The radio receiver of a racing quadcopter has no mounting holes of its own. It needs a holder that fits a standard board station. Datum in mm: the station's centre, on top of its support posts, y forward.

- Four M2 screws at x ±10, y ±10 come up from below and reach 7 high. The posts under them are 4.8 across.
- Receiver: 14 wide, 21 long, 4.4 high, taped down. Two aerials leave it aft and three leads leave its top.
- A capacitor, 8 across and 20 long, is taped on top of the receiver.
- The next board begins at y 14. Motor leads pass 15 to each side.
- The roof is 16 high at the rear.
- At full thrust the receiver and capacitor press down with less than 1 N.
- Up to 60 °C in storage; 100 craft a year, one each.

With a load below 1 N, fit decides this part. Four round posts, 4.8 mm wide and 8 mm high, stand on the station's own posts. The screws enter them by 7 mm and form threads in 1.7 mm pilots, so no nuts are needed above.

The receiver lies between the posts, which leave 15.2 mm for its 14 mm width, on a floor 1.6 mm thick. Front and rear are open, so the aerials leave straight aft. Receiver and capacitor together reach 14 mm, under the 16 mm roof.

A wall 1.8 mm thick joins the posts on each side, with a slot 2.2 mm high and a wider rail along its top. The whole is 24.8 mm square and stays clear of the next board and the motor leads.

It is printed in PETG on its floor. The side slots need supports, and the pilots are drilled to size.

The model, in build123d:

```python
"""Receiver holder. Four round posts, joined on each side by a slotted wall under a top rail."""

from build123d import *

LEAD_IN = 0.3
CORNERS = [(1, -1), (1, 1), (-1, 1), (-1, -1)]  # rear right, front right, front left, rear left
STATION = 20
M2_PILOT = 1.7
POST_D = 4.8
CAGE_H, CAGE_FLOOR, CAGE_WALL, CAGE_SLOT_Z, CAGE_SLOT_H = 8, 1.6, 1.8, 2.6, 2.2
LOW = (Align.CENTER, Align.CENTER, Align.MIN)


def station_holes(y):
    return [(sx * STATION / 2, y + sy * STATION / 2) for sx, sy in CORNERS]


def pilot(d, depth):
    """A hole upward from z = 0, with its lead-in."""
    return turned((0, 0), (d / 2 + LEAD_IN, 0), (d / 2, LEAD_IN), (d / 2, depth), (0, depth))


def turned(*profile):
    """A solid of revolution about z through (radius, z) corners."""
    with BuildPart(mode=Mode.PRIVATE) as solid:
        with BuildSketch(Plane.XZ):
            with BuildLine():
                Polyline(*profile, close=True)
            make_face()
        revolve(axis=Axis.Z)
    return solid.part


size, between = STATION + POST_D, STATION - POST_D
with BuildPart() as cage:
    Box(STATION + CAGE_WALL, STATION + CAGE_WALL, CAGE_H, align=LOW)
    with Locations((0, 0, CAGE_SLOT_Z + CAGE_SLOT_H + 1)):
        Box(size - 1, STATION, CAGE_H - CAGE_SLOT_Z - CAGE_SLOT_H - 1, align=LOW)
    with BuildSketch(Plane.XY.offset(CAGE_FLOOR)):
        Rectangle(between, size)
        Rectangle(STATION - CAGE_WALL, between)
    extrude(amount=CAGE_H, mode=Mode.SUBTRACT)
    with Locations((0, 0, CAGE_SLOT_Z)):
        Box(size, between, CAGE_SLOT_H, align=LOW, mode=Mode.SUBTRACT)
    with Locations(*station_holes(0)):
        Cylinder(POST_D / 2, CAGE_H, align=LOW)
        add(pilot(M2_PILOT, CAGE_H), mode=Mode.SUBTRACT)

result = cage.part
```
